An underwater vehicle needs a buoyant block on the port half of its upper deck, displacing at least 2 litres and keeping that volume at 15 bar; 30 are needed a year. Measured from the deck's centre, the port side plate is 390 mm long, its inner face stands 180 mm out and it rises 52 mm above the deck, and an upright thruster 96 mm across stands 131 mm out at mid-length and draws water from above. A handle and a tether shackle reach up to 24.5 mm out from the centre line, the handle's top is 57 mm up and must stay the highest point, the deck has an opening at bow and stern, 62 mm to each side from 166 mm forward and aft, and M5 screws come up through the deck at 140 mm out, 140 mm fore and aft, and at 62 mm out, 75 mm fore and aft.

The block has to fill the space between handle and side plate without choking the thruster. I rout it from rigid foam and paint it; the grade must be rated for 15 bar.

It is 52 mm high, level with the side plate, and runs from 30 mm out to 0.5 mm short of the plate. That leaves 5.5 mm beside the shackle. A notch of 52 mm radius clears the thruster by 4 mm and opens toward the side plate. The bow corner is cut off at a slant, which keeps the foam on solid deck beside the opening. The stern corner has a 65 mm radius and hangs up to about 10 mm over the opening there; that lip is at least 30 mm thick and needs no support. What remains is about 45,900 mm² x 52 mm, or 2.3 litres after rounding.

The free upper edges have a 22 mm radius, which gives knuckles room at the handle and leaves no sharp foam to chip. Foam holds no thread, so four blind seats, 10.2 mm across and 15 mm deep, take bonded M5 inserts from below.

The part in FreeCAD (millimetres):

```python
"""Port float."""

import math

import FreeCAD as App
import Part
from FreeCAD import Vector

WIDTH, LENGTH, HEIGHT, PLATE = 400, 390, 335, 20
INNER, END = WIDTH / 2 - PLATE, LENGTH / 2
UPPER_Z = 263
UPPER_TOP = UPPER_Z + PLATE
FLOAT_IN, FLOAT_GAP, FLOAT_R, FLOAT_NOTCH_R, FLOAT_STERN_R = 30, 0.5, 22, 52, 65
FLOAT_BOW_X, FLOAT_BOW_ANGLE, FLOAT_BOW_R, FLOAT_CHEEK_R = 79, 30, 38, 100
FLOAT_H, FLOAT_EDGE_R = HEIGHT - UPPER_TOP, 4
FLOAT_STUDS, FLOAT_INSERT = [(140, -140), (140, 140), (62, -75), (62, 75)], (10, 15)
THRUSTER_X = 131


def outline(*corners):
    """A face through corners (x, y) or (x, y, radius)."""
    points = [Vector(c[0], c[1], 0) for c in corners]
    bends = []
    for i, corner in enumerate(corners):
        p = points[i]
        if len(corner) == 2:
            bends.append((p, None, p))
            continue
        radius = corner[2]
        back = (points[i - 1] - p).normalize()
        ahead = (points[(i + 1) % len(points)] - p).normalize()
        half = back.getAngle(ahead) / 2
        reach = radius / math.tan(half)
        middle = p + (back + ahead).normalize() * (radius / math.sin(half) - radius)
        bends.append((p + back * reach, middle, p + ahead * reach))

    edges = []
    for i, (start, middle, end) in enumerate(bends):
        if middle is not None:
            edges.append(Part.Arc(start, middle, end).toShape())
        edges.append(Part.LineSegment(end, bends[(i + 1) % len(bends)][0]).toShape())
    return Part.Face(Part.Wire(edges))


def float_face(outer):
    """The port float from above, out to x = outer."""
    cheek = -END + (FLOAT_BOW_X - FLOAT_IN) / math.tan(math.radians(FLOAT_BOW_ANGLE))
    face = outline((FLOAT_BOW_X, -END, FLOAT_BOW_R), (outer, -END), (outer, END), (FLOAT_IN, END, FLOAT_STERN_R), (FLOAT_IN, cheek, FLOAT_CHEEK_R))
    r, far = FLOAT_NOTCH_R, THRUSTER_X + 2 * FLOAT_NOTCH_R
    arc = Part.Arc(Vector(THRUSTER_X, -r, 0), Vector(THRUSTER_X - r, 0, 0), Vector(THRUSTER_X, r, 0)).toShape()
    sides = Part.makePolygon([Vector(THRUSTER_X, r, 0), Vector(far, r, 0), Vector(far, -r, 0), Vector(THRUSTER_X, -r, 0)])
    notch = Part.Face(Part.Wire([arc] + sides.Edges))
    return face.cut(notch).Faces[0]


def make_port_float():
    block = float_face(INNER - FLOAT_GAP).extrude(Vector(0, 0, FLOAT_H))
    block = block.makeFillet(FLOAT_R, [e for e in block.Edges if e.CenterOfMass.z > FLOAT_H - 1 and e.CenterOfMass.x < INNER - 1])
    block = block.makeFillet(FLOAT_EDGE_R, [e for e in block.Edges if e.CenterOfMass.x > INNER - 1 and e.CenterOfMass.z > 1])
    bores = [Part.makeCylinder((FLOAT_INSERT[0] + 0.2) / 2, FLOAT_INSERT[1], Vector(x, y, 0)) for x, y in FLOAT_STUDS]
    return block.cut(Part.makeCompound(bores))


result = make_port_float()
Part.show(result)
```
